A pipette's removable lower half has a rod that drives its pistons. This cap ends the rod, and a magnet in the handle pushes and pulls on it.

- Rod: 4.97 across, with an M3 x 0.5 thread 6.5 deep in its end. The magnet's face lies 2 mm above that end.
- Magnet: 8 across; only its steel rim, from 6.4 to 8 across, touches. It must hold with about 13 N, and its face must be free to slip round as the lower half is turned.
- The rod runs in a steel neck whose end face is a ring from 7 to 9 across. The cap stops on this ring at the bottom of the stroke.
- When the lower half is fitted, the cap passes through a bore of 10 in the handle.
- Push of 18 N. Autoclaved at 121 °C, so no glue.
- It is tightened from above, and turning it also screws the rod home.
- Annual quantity: 3,000.

The cap must attract a magnet and survive steam. Stainless 430 is magnetic and does both; it is turned from bar.

The disc is 9 mm across. That covers the neck's ring for a firm stop, and leaves 0.5 mm all round in the 10 mm bore. A 0.5 mm chamfer eases it in, and the flat face that remains is 8 mm, the magnet's own width. The disc is 2 mm thick, which sets the distance from rod to magnet without shims.

An M3 stud, 5.5 mm long, goes into the 6.5 mm thread and cannot bottom. A relief of 2.3 mm diameter behind the thread lets the disc seat squarely on the rod's end. Two 1.5 mm holes, 5.8 mm apart, take a pin spanner from above.

The face toward the magnet is finished after parting off, so that no pip keeps the rim from touching.

The model, in FreeCAD:

```python
"""Pushrod cap."""

import FreeCAD as App
import Part
from FreeCAD import Vector

PIN_D = 1.5
LEAD_IN = 0.5
STUD_D = 3
STUD_RELIEF = (2.3, 1.5)
CAP_STUD = 5.5
CAP_D = 9
CAP_H = 2
CAP_HOLE_X = (-2.9, 2.9)


def turned(*points):
    """A profile of (diameter, height) revolved about z."""
    corners = [Vector(d / 2, 0, z) for d, z in points]
    profile = Part.Face(Part.makePolygon(corners + corners[:1]))
    return profile.revolve(Vector(0, 0, 0), Vector(0, 0, 1), 360)


def stud(length):
    """The profile of a threaded stud with its relief, under a shoulder at height 0."""
    root, relief = STUD_RELIEF
    return (0, -length), (root, -length), (STUD_D, (STUD_D - root) / 2 - length), (STUD_D, -relief), (root, -relief), (root, 0)


cap = turned(*stud(CAP_STUD), (CAP_D, 0), (CAP_D, CAP_H - LEAD_IN), (CAP_D - 2 * LEAD_IN, CAP_H), (0, CAP_H))
for x in CAP_HOLE_X:  # for a pin spanner
    cap = cap.cut(Part.makeCylinder(PIN_D / 2, CAP_H, Vector(x, 0, 0)))

result = cap
Part.show(result)
```
